- Sits inside the end of a sliding frame tube, and gives a locking screw something solid to press on.
- Tube: 25 × 10 mm outside, 1.5 mm wall, so 22 × 7 mm inside with 0.5 mm corners. It is extruded 6063-T6, anodised.
- Measured from the tube's end, one broad wall has a slot from 5.5 to 40.5 mm, 5.5 mm wide, on the centreline.
- An M5 thumb screw passes through the slot, tightened by hand. It must be able to bear anywhere along it.
- The tube is held in a clamp 44 mm long. There it passes on up to 12.6 N m of twist about its own length, reversing as the wearer walks.
- The insert must never work loose, and must not narrow the slot.
- Worn on the body: sweat and rain.
- 2,000 a year are needed.

A thin tube wall flexes under a screw's tip, so the slotted end is filled with metal. The insert is a 6061 block, 46 × 21.6 × 6.6 mm, milled from flat bar. That leaves 0.2 mm all round for epoxy, and the block stays unanodised for the bond. The tube is anodised, and epoxy holds less well on a sealed surface, so the last 46 mm of its inside and the block are roughened, and degreased just before bonding.

If the bond carried all the twist, its shear would be 12,600 / (2 × 21.6 × 6.6 × 46), about 1 MPa, which is low for epoxy.

The screw's tip runs in a groove 36 × 6.5 mm, which is 0.5 mm clear of the slot all round, so a small error in bonding doesn't narrow it. The groove is 2.8 mm deep and leaves a 3.8 mm floor.

The slot's middle is 23 mm from the tube's end. At twice that length, with the groove in the middle, the block lies flush with the end and can go in either end first.

The part in CadQuery (millimetres):

```python
"""Insert for the frame tube, here called the arm. The origin is at the middle of the block's underside, 23 mm from the tube's end; x runs along the tube, z toward its slotted wall."""

import cadquery as cq

CLEARANCE = {3: 3.4, 4: 4.5, 5: 5.5}
ARM_H = 25
ARM_W = 10
ARM_WALL = 1.5
ARM_START = 38
WIDTH_RANGE = (-20, 10)  # the tube slides outward by this from its place as drawn
WIDTH_SCREW_X, WIDTH_SCREW = 56, (5, 16, 20, 4)  # DIN 653: thread, length, head. Through a slot in the arm's rear wall, it bears on the insert and holds the arm in its clamp
INSERT_BOND, INSERT_FLOOR, INSERT_CORNER, INSERT_ROOM = 0.2, 3.8, 1.5, 0.5  # the insert fills the arm's slotted end, so that the thin walls don't flex under the screw
ARM_SLOT_X, ARM_SLOT_L = WIDTH_SCREW_X - ARM_START - sum(WIDTH_RANGE) / 2, WIDTH_RANGE[1] - WIDTH_RANGE[0] + WIDTH_SCREW[0]
INSERT_W, INSERT_T = (size - 2 * (ARM_WALL + INSERT_BOND) for size in (ARM_H, ARM_W))


def rounded(width, height, radius):
    return cq.Sketch().rect(width, height).vertices().fillet(radius).reset()


def insert_outline():
    """It lies flush with the arm's end, and goes in either end first."""
    return rounded(2 * ARM_SLOT_X, INSERT_W, INSERT_CORNER)


def insert_groove():
    """Under the arm's slot, with room all round; the thumb screw bears on its floor."""
    length = ARM_SLOT_L + 2 * INSERT_ROOM
    width = CLEARANCE[WIDTH_SCREW[0]] + 2 * INSERT_ROOM
    return cq.Sketch().slot(length - width, width)


block = cq.Workplane("XY").placeSketch(insert_outline()).extrude(INSERT_T)
groove = cq.Workplane("XY", origin=(0, 0, INSERT_FLOOR)).placeSketch(insert_groove()).extrude(INSERT_T)

result = block.cut(groove)
```
